In a small motor, two magnet arcs are glued to the curved walls of the housing. Something must press both outward while the glue cures, and stay in afterwards. There is one such part in each of the two gaps between them.

Distances are from the housing's open end and the shaft's axis:

- The magnets lie at 5.3 to 43.3 mm. Their edges are radial planes, 30° to each side of the gap's middle, and reach from 14.55 mm to nearly 17 mm from the axis.
- The housing's flat closes the gap 15 mm from the axis.
- A dent 0.3 mm high in that flat, centred at 4.8 mm and 3.3 mm off the middle, serves as a stop. A cap closes the end. Its tongue, 5 mm wide, reaches 2 mm into the housing under the bow, with its outer face 13.45 mm from the axis, and keeps the bow from the armature.
- The armature's core, 28 mm across, begins at 9.3 mm; its winding, 26.2 mm across, at 1.3 mm.
- Push on each magnet: 10 to 20 N.
- It goes in from the open end. 400,000 a year.

A U of round wire does this in one piece: its two legs push the magnets apart, and its bow lies in the free end of the housing.

The wire is 1.4 mm thick and lies on the flat, with its centre 14.3 mm from the axis. There it touches the radial edges when each leg is 7.45 mm from the middle, so that is also the bow's radius. The legs are 15 mm long. The bow ends 0.35 mm inside the housing, and the dent stands within it as a stop.

The shape drawn is the fitted one. The U gives about 0.30 mm per newton at its tips, so legs that stand 4.1 mm wider when free push with 14 N. The bow then sees 14 N x 22.5 mm / 0.27 mm³ = 1,170 MPa, which calls for spring steel. It is bent on a wire machine and blackened.

CAD program (OpenSCAD, mm):

```openscad
/*
Magnet spring. Sprung in between the magnets' edges, it pushes both against the housing with 14 N. Its bow is shut in by housing, dent, end cap and tongue.

Z = 0 is the bow's centre, 8.5 mm inside the housing's open end, and Z points into the housing.
Y = 0 is the wire's centre, 14.3 mm from the shaft's axis, and Y points outward.
*/

$fn = 96;

FLAT = 17;
SHEET = 2;
MAGNET_EDGE = 60;
BOW_WIRE = 1.4;
BOW_LEG = 15;
BOW_Y = FLAT - SHEET - BOW_WIRE / 2;
BOW_R = (BOW_Y * cos(MAGNET_EDGE) - BOW_WIRE / 2) / sin(MAGNET_EDGE);
EPS = 0.01;

module leg() {
    translate([BOW_R, 0, -EPS])
        cylinder(d = BOW_WIRE, h = BOW_LEG + EPS);
}

module bow() {
    rotate([-90, 0, 0])
        rotate_extrude(angle = 180)
            translate([BOW_R, 0])
                circle(d = BOW_WIRE);
}

union() {
    leg();
    bow();
    mirror([1, 0, 0]) leg();
}
```
